Between a robot hand's palm and the rest of its index finger sits this first segment, which swings from just past straight to 90 degrees. With the knuckle pivot as datum, x to the fingertip and z to the palm side, it turns on a 2 x 10 mm pin, knurled at one end, through a palm lug 5.2 mm wide that reaches from z -4.8 to 5 and has a toe at x 4.7 with a key 1.5 longer at its foot; at x 29 it carries the next segment's fork, 5.7 wide, with its floor 5 ahead of that pivot and its tail 3.2 behind. A 0.5 mm line, pulling 12 N or more when its servo stalls, comes down from 21 mm above the pivot, two strands of 1.2 mm elastic pass 5.5 mm either side near the back, the pin enters from the little finger's side, and a pupil may push the fingertip, at x 74, back with 5 N; 300 a year, used indoors.

The push gives 5 x 74 = 370 N mm at the knuckle, so the fork's cheeks decide the print direction. The segment is PLA, printed on its flat back, and the cheeks bend along the layers.

The fork is 5.7 mm wide, and its floor lies 5 mm from the pivot, so it lands on the lug's top at 90 degrees. A recess under the floor takes the lug's key. The pin's hole is drilled 2.05 mm from the little finger's flank and ends blind in the far cheek; the knurl bites the first.

The line's channel is 2.2 mm wide and 3 above the pivot. At a right angle the floor would trap the line against the lug, so a 1.2 mm notch lets it out upward.

At the far end a 5.2 mm tongue copies the lug's stops. The shoulder stands 6.6 mm behind that pivot, clear of the next fork's tail, which sweeps a radius of about 5 as it curls. The cords run in 2 mm channels under the pin.

The model, in CadQuery:

```python
"""Index finger base."""

import math
import cadquery as cq

LEAD_IN = 0.3
SEGMENT_W, SEGMENT_H, CROWN_R, SIDE_R = 15.6, 9.8, 6, 3.2  # a rounded triangle
BACK_CUT = 0.5  # the back is cut flat through the rounds, so that they print
PIVOT_Z = 4.8  # above the back
TONGUE_W, SIDE_PLAY = 5.2, 0.25  # so close that the cheeks share a sideways push with the pin
FORK_W = TONGUE_W + 2 * SIDE_PLAY
FORK_TAIL, FORK_R = 3.2, 1.4
FORK_FLOOR = SEGMENT_H - PIVOT_Z  # so that it lands on the tongue's top at a right angle
SHOULDER = 6.6  # behind the next pivot
TOE = 4.7  # the tongue's foot, which stops the hinge just past straight
KEY_L, KEY_H, KEY_RECESS_H = 1.5, 1.4, 2.4  # the toe runs on under the fork's floor, so that a link that is upside down stops 1.2 short of its pin
TOE_CHAMFER = 0.6  # leads the fork on
HINGE_PIN_D = 2
HINGE_PIN_L = 10
PIN_HOLE_D, DRILL_ANGLE = 2.05, 118  # printed, then drilled in both cheeks in line
DRILL_POINT = PIN_HOLE_D / 2 / math.tan(math.radians(DRILL_ANGLE / 2))
PIN_MOUTH_D, PIN_MOUTH_Y = 2.5, 5.6  # leads the drill and the pin in on the sloping flank
FINGER_PIN_SIDE = -1
PIVOT_BORE_D = HINGE_PIN_D + 0.3  # the tongue runs on the pin as printed
TENDON_HOLE_D, TENDON_Z = 2.2, 3
LIP_NOTCH_D = 1.2  # lets the line out between a first link and its lug at a right angle
CORD_HOLE_D, CORD_Y, CORD_Z = 2, 5.5, -2
CORD_TAIL_Z = -2.9  # the cord's channels start low in the cheeks, under the pin, which lengthens its lever


def arch(x, depth):
    """A digit's length from x on, before its back is cut flat."""
    base = -PIVOT_Z - BACK_CUT
    crown_z = SEGMENT_H - PIVOT_Z - CROWN_R
    span_y, span_z = SEGMENT_W / 2 - SIDE_R, base + SIDE_R - crown_z
    lean = math.acos((CROWN_R - SIDE_R) / math.hypot(span_y, span_z)) + math.atan2(span_z, span_y)
    apex = crown_z + CROWN_R / math.sin(lean)
    foot = (apex - base) * math.tan(lean)
    section = (
        cq.Sketch()
        .polygon([(-foot, base), (foot, base), (0, apex), (-foot, base)])
        .vertices(">Y").fillet(CROWN_R)
        .reset()
        .vertices("<Y").fillet(SIDE_R)
        .reset()
    )
    return cq.Workplane("YZ", origin=(x, 0, 0)).placeSketch(section).extrude(depth)


def key_outline(end, high):
    """The toe's key, or its recess, from the side: so high at its end, and rising from there at 45 degrees."""
    return [(end - 2 * KEY_L, -PIVOT_Z), (end, -PIVOT_Z), (end, high - PIVOT_Z), (end - 2 * KEY_L, high + 2 * KEY_L - PIVOT_Z)]


def tongue(root, toe=TOE):
    """A solid tongue with the pin's bore, from root behind the pivot to its toe."""
    side = (
        cq.Workplane("XZ")
        .moveTo(-root, -PIVOT_Z)
        .lineTo(toe, -PIVOT_Z)
        .lineTo(toe, -toe)
        .tangentArcPoint((-FORK_FLOOR, FORK_FLOOR), relative=False)
        .lineTo(-root, FORK_FLOOR)
        .close()
        .extrude(TONGUE_W / 2, both=True)
    )
    key = cq.Workplane("XZ").polyline(key_outline(toe + KEY_L, KEY_H)).close().extrude(TONGUE_W / 2, both=True)
    bore = cq.Workplane("XZ").circle(PIVOT_BORE_D / 2).extrude(TONGUE_W, both=True)
    plan = (
        cq.Workplane("XY")
        .box(root + toe + KEY_L, TONGUE_W, 2 * SEGMENT_H, centered=(False, True, True))
        .edges("|Z and >X")
        .chamfer(TOE_CHAMFER)
        .translate((-root, 0, 0))
    )
    return side.union(key).cut(bore).intersect(plan).intersect(arch(-root, root + toe + KEY_L))


length = 29

part = arch(-FORK_TAIL, FORK_TAIL + length - SHOULDER).faces("<X").edges().fillet(FORK_R)
back = cq.Workplane("XY", origin=(0, 0, -PIVOT_Z)).rect(4 * length, 2 * SEGMENT_W).extrude(-SEGMENT_H)
part = part.cut(back).union(tongue(SHOULDER).translate((length, 0, 0)))

# fork, and the recess for the toe's key
fork = cq.Workplane("XY").box(2 * FORK_FLOOR, FORK_W, 2 * SEGMENT_H)
recess = (
    cq.Workplane("XZ")
    .polyline(key_outline(FORK_FLOOR + KEY_L, KEY_RECESS_H))
    .close()
    .extrude(FORK_W / 2, both=True)
)
part = part.cut(fork).cut(recess)

# the pin's hole
pin_hole = (
    cq.Workplane("XY")
    .transformed(rotate=(0, 0, 90 + 90 * FINGER_PIN_SIDE))
    .polyline([
        (0, -SEGMENT_W),
        (PIN_MOUTH_D / 2, -SEGMENT_W),
        (PIN_MOUTH_D / 2, -PIN_MOUTH_Y - LEAD_IN),
        (PIN_HOLE_D / 2, -PIN_MOUTH_Y),
        (PIN_HOLE_D / 2, HINGE_PIN_L / 2),
        (0, HINGE_PIN_L / 2 + DRILL_POINT),
    ])
    .close()
    .revolve(360, (0, 0, 0), (0, 1, 0))
)
part = part.cut(pin_hole)

# channels of the tendon and the return cord
tendon = (
    cq.Workplane("YZ", origin=(FORK_FLOOR - 1, 0, TENDON_Z))
    .circle(TENDON_HOLE_D / 2)
    .extrude(FORK_TAIL + length + TOE)
)
cord_plane = cq.Plane(
    origin=(-FORK_TAIL, 0, CORD_TAIL_Z),
    xDir=(0, 1, 0),
    normal=(length - SHOULDER + FORK_TAIL, 0, CORD_Z - CORD_TAIL_Z),
)
cords = (
    cq.Workplane(cord_plane)
    .workplane(offset=-1)
    .pushPoints([(CORD_Y, 0), (-CORD_Y, 0)])
    .circle(CORD_HOLE_D / 2)
    .extrude(FORK_TAIL + length + TOE)
)
lip_notch = cq.Workplane("XY", origin=(FORK_FLOOR, 0, TENDON_Z)).circle(LIP_NOTCH_D / 2).extrude(SEGMENT_H)

result = part.cut(tendon).cut(cords).cut(lip_notch)
```
